- Pushed into a toy submarine's charging socket, it keeps the boat switched off in its box. Pulling it out starts play.
- All depths are from the nose tip, along the boat's axis.
- Nose: a flat 5 mm across at the tip, with a 3.2 mm hole; the skin is 9 mm across at 1 mm depth.
- Socket: face at 2.9 mm, bore 2.8 mm, floor at 9.4 mm.
- Centre pin in the socket: 0.65 mm diameter, starting at 4.2 mm; it must not be touched.
- Spring contact: at 5.7 to 6.3 mm, made to be lifted by a 2.5 mm barrel; its friction holds the key with about 3 N.
- Small wet fingers must be able to pull it, and it will get dropped in the pool.
- Yearly need: 100,000.

Polypropylene is lighter than water, so a dropped key floats. It is also cheap to injection-mould and doesn't conduct.

The pin copies the charging barrel at 2.5 mm diameter and is 8.2 mm long. That is about 2 mm past the spring contact and 1.2 mm short of the socket's floor. A 1.2 mm hole in its tip starts at 3.9 mm and leaves a wall of 0.65 mm. With the key centred, it clears the centre pin by 0.275 mm all round. But the socket's bore is 0.3 mm wider than the key's pin, and the spring contact pushes the key at least 0.15 mm off centre, which leaves about 0.1 mm free on the tight side. A 0.9 mm hole would have only 0.125 mm all round to begin with, and would touch the centre pin.

A 5 mm flange lands on the flat of the nose and sets the depth. The grip is 10.4 mm wide and 2 mm thick and stands 5.6 mm out, enough for a thumb and finger against 3 N. Its back follows the nose, and a round rib stiffens its middle. The mould parts in the grip's middle plane, and one slide carries the pin for the hole.

The part in CadQuery (millimetres):

```python
"""Key. About the nose tip; its pin lifts the socket's break contact."""

import cadquery as cq

NOSE_JOINT = 25.3
JOINT_R = 16.4
NOSE_RINGS = (2.7, 12.8)
NOSE_LINE = [(0, 2.5), (1, 4.5), (NOSE_RINGS[0], 6.7), (5.4, 9.3), (9, 11.8), (NOSE_RINGS[1], 13.7), (19, 15.5), (NOSE_JOINT, JOINT_R)]
SOCKET_X = 2.9
KEY_W, KEY_OUT, KEY_T, KEY_R, KEY_FLANGE, KEY_RIB = 10.4, 5.6, 2, 3.5, 5, 2.9
KEY_PIN, KEY_L, KEY_HOLE = 2.5, 8.2, 1.2  # mates with the DC barrel socket 2.5 x 0.7


def nose_curve(inset):
    """Points of the nose's meridian, moved inward by inset."""
    curve = cq.Edge.makeSpline([cq.Vector(*p) for p in NOSE_LINE])
    points = [curve.positionAt(k / 10) + curve.tangentAt(k / 10).cross(cq.Vector(0, 0, 1)) * inset for k in range(10)]
    return [*points, cq.Vector(NOSE_JOINT, JOINT_R - inset)]


def nose_body(inset):
    points = nose_curve(inset)
    return (
        cq.Workplane("XY")
        .spline(points)
        .lineTo(points[-1].x, 0)
        .lineTo(points[0].x, 0)
        .close()
        .revolve(360, (0, 0, 0), (1, 0, 0))
    )


grip = (
    cq.Workplane("XY", origin=(-KEY_OUT, 0, 0))
    .box(KEY_OUT + 1, KEY_W, KEY_T, centered=(False, True, True))
    .edges("|Z and <X")
    .fillet(KEY_R)
    .faces("|Z")
    .edges("not >X")
    .fillet(0.7)
    .cut(nose_body(-0.15))
)

pin = (
    cq.Workplane("XY")
    .polyline([
        (0.4 - KEY_OUT, 0),
        (0.4 - KEY_OUT, 0.6),
        (1.4 - KEY_OUT, KEY_RIB / 2 - 0.25),
        (-1.2, KEY_RIB / 2),
        (-1, KEY_FLANGE / 2 - 0.3),
        (-0.5, KEY_FLANGE / 2),
        (0, KEY_FLANGE / 2),
        (0, KEY_PIN / 2 + 0.2),
        (0.2, KEY_PIN / 2),
        (KEY_L - 0.4, KEY_PIN / 2),
        (KEY_L, KEY_PIN / 2 - 0.25),
        (KEY_L, 0),
    ])
    .close()
    .revolve(360, (0, 0, 0), (1, 0, 0))
)

# clears the centre pin, even with the key pushed aside by the spring contact
hole = cq.Workplane("YZ", origin=(SOCKET_X + 1, 0, 0)).circle(KEY_HOLE / 2).extrude(KEY_L - SOCKET_X - 1)

result = grip.union(pin).cut(hole)
```
